- A pump controller has a D-sub 25 service socket behind a 75 x 14 mm window in its steel side wall. This part closes the window around the socket.
- Datum: window centre on the wall's inner face; x to the rear, z up, depth inward.
- Wall: two 4.5 mm holes at x = ±42.5, z = 0, for M4 screws from outside. Their seats are bare metal.
- Socket: flange 53 x 12.5 mm, its face 3.8 mm deep. Its shell and two jack posts, 5.5 mm across corners at x = ±23.5, reach outward and must stay free.
- Provide two spare M3 threads at x = ±32.5, z = 0, open to the outside.
- Room: x from -52 to 56 and z from -11.6 to 15.5, between floor bend and air slots. A circuit board's edge lies 4.6 mm deep.
- The socket's own board takes the plugging force.
- At most 0.1 ohm to the wall. Room air, 0 to 40 C.
- 1,500 a year.

The part has to fill a window around a socket without touching it, and to be earthed through two screws. A flat plate does this, turret punched from galvanised DX51D. The zinc needs no paint, so the screws can bond it.

- **Mouth, 54 x 14 mm.** It clears the jack posts by 0.7 mm at each end. The socket's flange fills the view behind it to within about 1 mm.
- **Thickness, 2.28 mm.** The spare M3 threads get 2.28 / 0.5 = 4.6 turns. Sheet of 1.2 mm would give only 2.4. The plate's back stays 1.5 mm off the socket's flange.
- **Two 5.4 mm holes** take self-clinching M4 nuts. These stand 2 mm high, in the 2.3 mm left before the board's edge.
- **Outline, 99 x 22 mm.** The length puts each nut 7 mm from the end, so pressing it in doesn't bulge the edge. The height laps the window by 4 mm above and below, and stays off the floor's bend and the air slots.
- **Webs** are at least 4 mm, wider than the sheet is thick, as punching asks.

The model, in CadQuery:

```python
"""Port plate, its outer face on z = 0. Here z is the depth inward, and y is the brief's z, counted downward."""

import cadquery as cq

CLINCH = {3: 4.2, 4: 5.4}  # holes for self-clinching nuts and standoffs by thread
SIDES = (-1, 1)
PORT_PLATE, PORT_MOUTH, PORT_SCREW_PITCH, PORT_SPARE_PITCH = (99, 22), (54, 14), 85, 65
PANEL_T = 2.28

result = (
    cq.Workplane("XY")
    .rect(*PORT_PLATE)
    .rect(*PORT_MOUTH)
    .pushPoints([(side * PORT_SCREW_PITCH / 2, 0) for side in SIDES])
    .circle(CLINCH[4] / 2)
    .extrude(PANEL_T)
    .pushPoints([(side * PORT_SPARE_PITCH / 2, 0) for side in SIDES])
    .circle(3 / 2)  # tapped and left empty
    .cutThruAll()
)
```
